- The end piece of a cord-driven finger: three cords end here and bend or straighten the finger. It also touches what is grasped.
- Datum: the last finger joint; lengths run toward the tip, y toward the finger's back.
- Fingertip: 16 mm thick, round-ended, 22 mm long from the joint. The joint bends 45 degrees.
- Cord ends: copper sleeves, 3 mm across and 3 mm long, each bearing on a ceramic tube (2 mm across, 7.5 mm long, with a 2.8 × 0.5 mm flange), which is glued into this part.
- A 7 × 1 mm elastic tape comes over the joint along the finger's back, and is sewn on.
- Pull: 15 N a cord, toward the hand; two cords on the palm side, one on the back.
- It must not slip on a smooth bottle.
- Skin, sweat, daily use; 100 a year, to measure.

The pull points toward the hand, so a closed dome solves the fastening: the cords press the cap onto the fingertip. It is printed in elastic resin with a bore of 15.4 mm, a light stretch over a 16 mm finger. The resin must be a grade rated for lasting skin contact, fully washed and cured, since ordinary printing resin can sensitise the skin. A 1.5 mm vent at the tip lets air out when it is pushed on, and keeps the print from cupping.

The rim starts 4.5 mm from the joint, which leaves room to bend. Behind it a 7.5 mm long collar holds the three tubes. They must be glued in: a flange alone has 3 mm² for its cord's 15 N, and at 5 MPa it could be drawn into its hole in the soft resin. Along 7 mm of tube the glue carries only 0.34 MPa. The bending cords lie 10.8 mm from the axis, 52 degrees to each side of the palm direction, so the pad between them is free to grip. Seats of 4.3 mm on the tip side take the flanges and sleeves.

On the pad, nine small domes stand out by 0.5 mm for grip. On the back, a 7.2 mm groove and four stitch holes take the tape.

The part in build123d (millimetres):

```python
"""Fingertip cap. Its origin is the finger's end joint; the tip lies toward -x, and the finger's back toward +y.

LINK_R, links, TAPE_LAYERS and the guides' angles and lifts have a value for each of the finger's three links, from the hand outward: the cap uses the last.
"""

import math
from build123d import *

PATCH_PLAY = 0.1
FINGERS = {
    "index": dict(knuckle=(-100, 25, 16), links=(41, 25, 22), bent=(13, 24, 7)),
    "middle": dict(knuckle=(-102, 25, -11.5), links=(46, 28, 22), bent=(22, 24, 7)),
}
LINK_R = (10.5, 9, 8)
RING_WALL, RING_GRIP = 1.9, 0.3  # radial; the rings are that much under the finger's size
MID_RING_W = 7.5
CAP_RIM, CAP_GUIDE_L, CAP_VENT_D, CAP_NUB_R, CAP_NUB_ROLLS, CAP_NUB_LEANS = 4.5, MID_RING_W, 1.5, 0.8, (-18, 0, 18), (8, 24, 40)
CAP_TAPE_END = 0.5 - CAP_RIM - CAP_GUIDE_L
CHANNEL_D, GUIDE_R = 1.96, 2.1  # a channel stretches over its liner
SIDE_GUIDE_ANGLE, SIDE_GUIDE_LIFT, BACK_GUIDE_LIFT = (62, 57, 52), (1.6, 1.6, 2.8), (2.6, 3.6, 2.8)  # base ring, middle ring, cap
TAPE_W = 7
TAPE_T = 1
TAPE_SQUEEZE = 0.1
TAPE_LAYERS = (1, 2, 1)  # how many tapes lie on one another on each link
TACK_D, TACK_PITCH = 1, (3.6, 5)  # four holes in each ring and cap, through which the tapes are sewn on
CRIMP_L = 3
LINER_FLANGE_T = 0.5


def within(x=(-300, 300), y=(-300, 300), z=(-300, 300)):
    """A block between these limits."""
    return Solid.make_box(x[1] - x[0], y[1] - y[0], z[1] - z[0], Plane((x[0], y[0], z[0])))


def along_x(x):
    return Plane.YZ.offset(x)


def guides(link):
    """Where the tendons pass a ring on that link of the finger (y, z): on the thumb side, on the other side, and on the back."""
    r, angle = LINK_R[link] + SIDE_GUIDE_LIFT[link], math.radians(SIDE_GUIDE_ANGLE[link])
    return [(-r * math.cos(angle), r * math.sin(angle)), (-r * math.cos(angle), -r * math.sin(angle)), (LINK_R[link] + BACK_GUIDE_LIFT[link], 0)]


def ring_section(link):
    *sides, back = guides(link)
    with BuildSketch() as ring:
        Circle(LINK_R[link] + RING_WALL)
        with Locations(sides):
            Circle(GUIDE_R)
        Polygon((LINK_R[link] - 1.5, -7), (back[0] + GUIDE_R, -3), (back[0] + GUIDE_R, 3), (LINK_R[link] - 1.5, 7), align=None)
        fillet(ring.vertices().filter_by(lambda v: v.X > back[0]), 1.5)
        Circle(LINK_R[link] - RING_GRIP, mode=Mode.SUBTRACT)
        with Locations(guides(link)):
            Circle(CHANNEL_D / 2, mode=Mode.SUBTRACT)
    return ring.sketch


def tape_top(link):
    return LINK_R[link] + TAPE_LAYERS[link] * TAPE_T


def tape_seat(link, x, tack_x):
    """The tapes' groove between two x, and the holes of the tack that sews them there."""
    with BuildPart() as room:
        add(within(x, (0, tape_top(link) - TAPE_SQUEEZE), (-TAPE_W / 2 - PATCH_PLAY, TAPE_W / 2 + PATCH_PLAY)))
        with BuildSketch(Plane.XZ), Locations(grid(TACK_PITCH, tack_x)):
            Circle(TACK_D / 2)
        extrude(amount=-2 * LINK_R[link])
    return room.part


def grid(pitch, x=0):
    return [(x + i * pitch[0] / 2, j * pitch[1] / 2) for i in (-1, 1) for j in (-1, 1)]


r, tip = LINK_R[2], FINGERS["index"]["links"][2]
outline = ring_section(2)
with BuildPart() as cap:
    with BuildSketch():
        with Locations((r - tip, 0)):
            Circle(r + RING_WALL - 0.2)
            Rectangle(tip - r - CAP_RIM - 1, 2 * (r + RING_WALL - 0.2), align=(Align.MIN, Align.CENTER))
            Circle(r - RING_GRIP, mode=Mode.SUBTRACT)
            Rectangle(tip, 2 * (r - RING_GRIP), align=(Align.MIN, Align.CENTER), mode=Mode.SUBTRACT)
        Rectangle(2 * tip + 10, r + RING_WALL, align=(Align.CENTER, Align.MIN), mode=Mode.INTERSECT)
    revolve(axis=Axis.X)
    with BuildSketch(along_x(-CAP_RIM)):
        add(outline)
    extrude(amount=-CAP_GUIDE_L)
    with BuildSketch(along_x(LINER_FLANGE_T - CAP_RIM - CAP_GUIDE_L)):  # seats of the liners' flanges and the crimps
        with Locations(guides(2)):
            Circle(GUIDE_R + 0.05)
    extrude(amount=-2 * CRIMP_L, mode=Mode.SUBTRACT)
    rim = cap.faces().sort_by(Axis.X)[-1]
    chamfer(rim.outer_wire().edges() + rim.edges().filter_by(GeomType.CIRCLE).filter_by(lambda e: abs(e.radius - r + RING_GRIP) < 1e-3), 0.4)
    add(tape_seat(2, (CAP_TAPE_END - PATCH_PLAY, 0), (CAP_TAPE_END - CAP_RIM) / 2), mode=Mode.SUBTRACT)
    with Locations((r - tip, 0, 0)), Locations([Rot(roll, 0, -lean) for roll in CAP_NUB_ROLLS for lean in CAP_NUB_LEANS]):  # non-slip pad
        with Locations((0, -(r + RING_WALL - 0.5), 0)):
            Sphere(CAP_NUB_R)
    with BuildSketch(along_x(-tip + 1)):
        Circle(CAP_VENT_D / 2)
    extrude(amount=-5, mode=Mode.SUBTRACT)

result = cap.part
```
